Two AA cells lie side by side in the back of a child's remote control. Toy rules say that the cover over them opens only with a tool and that its screw stays with it.

Datum: middle of the cell well, outer surface z = 0, x along the cells.

- Recess in the shell: x = -32.95 to 38.75, 30.4 mm wide, 1.5 mm deep. The cells begin at z = 1.8.
- At the -x end, two windows behind the recess's edge, 6.4 mm wide, at y = 7 and -7, from z = 1.5 to 4 and from x = -29.75 out to -34.95.
- Screw at x = 33.05: countersunk head 3.8 mm, bare neck 1.7 mm, 2.2 mm thread over the last 4.4 of its 12 mm. It enters a boss at z = 7.6, and the free space round it is 4.4 mm wide and runs from x = 30.85 to 37.05, so that the loosened screw can slide with the door.
- It must hold 46 g of cells when the handset is dropped.
- Flush outside, used by adults with one screwdriver. 100,000 a year.

One screw can hold the door if the other end hooks in. Two tabs, each 6 mm wide and 1.2 mm thick, reach 1.5 mm past the end and lie behind the recess's edge. The door is 69.5 mm long, so it can slide the 1.3 mm that frees them, and it covers the cells in its closed place.

At 1.5 mm thick it fills the recess flush and stays 0.3 mm clear of the cells.

The screw is kept by its own thread. The hole is 1.9 mm: the 1.7 mm neck slides in it, but the 2.2 mm thread does not pass unless it is driven through once at assembly. A 4 mm collar lengthens the hole to 2.5 mm. The neck can then slide 7.6 - 2.5 = 5.1 mm, more than the 4.4 mm of thread, so the screw comes fully out of its boss before it meets the collar.

Three shallow grooves give the thumb a grip for sliding. ABS is tough enough for drops, and a plain two-part mould forms the whole door.

The model, in CadQuery:

```python
"""Handset door."""

import cadquery as cq

WALL = 1.5
SUNK_HEAD = 3.8
CAPTIVE_D, CAPTIVE_BOSS_D, CAPTIVE_L = 1.9, 4, 2.5  # the hole in the door that the screw's bare neck slides in, and the collar round it
AA = (14.3, 50.3, 2)
CONTACT_T = 0.5
PIP_H = 0.5
CELL_SPRING = dict(wire=0.5, outer=5.5, active_coils=3, free_length=7.5, fitted_length=4.7)  # 4.8 N


class Bay:
    """A well for cells that lie along x, open below at z = 0. The door's tabs are at -x, its screw at +x."""

    def __init__(self, cell):
        self.d, self.length, self.count = cell
        self.pitch = self.d + 0.5
        self.half_w = self.count * self.pitch / 2 + 0.3
        self.half_l = (self.length + CELL_SPRING["fitted_length"] + PIP_H) / 2 + CONTACT_T
        self.door = (-self.half_l - 4.5, self.half_l + 8.5)
        self.screw = (self.half_l + 4.8, 0)
        self.tabs = (-7, 7)


HANDSET_BAY = Bay(AA)
bay = HANDSET_BAY

door = (
    cq.Workplane("XY", origin=((bay.door[0] + bay.door[1]) / 2, 0, 0))
    .rect(bay.door[1] - bay.door[0], 2 * (bay.half_w - 0.15))
    .extrude(WALL)
    .edges("|Z")
    .fillet(1)
)

tabs = (
    cq.Workplane("XY", origin=(bay.door[0], 0, WALL))
    .pushPoints([((1.1 - WALL) / 2, y) for y in bay.tabs])
    .rect(WALL + 1.1, 6)
    .extrude(1.2)
)
collar = cq.Workplane("XY", origin=(*bay.screw, WALL)).circle(CAPTIVE_BOSS_D / 2).extrude(CAPTIVE_L - WALL)
door = door.union(tabs).union(collar)

door = (
    door.faces("<Z")
    .workplane(origin=(*bay.screw, 0))
    .cskHole(CAPTIVE_D, SUNK_HEAD, 90)
)

# thumb grip
grip = (
    cq.Workplane("XY", origin=(0, 0, -1))
    .pushPoints([(x + 0.5, 0) for x in (-16, -13.5, -11)])
    .rect(1, 12)
    .extrude(1.4)
)

result = door.cut(grip)
```
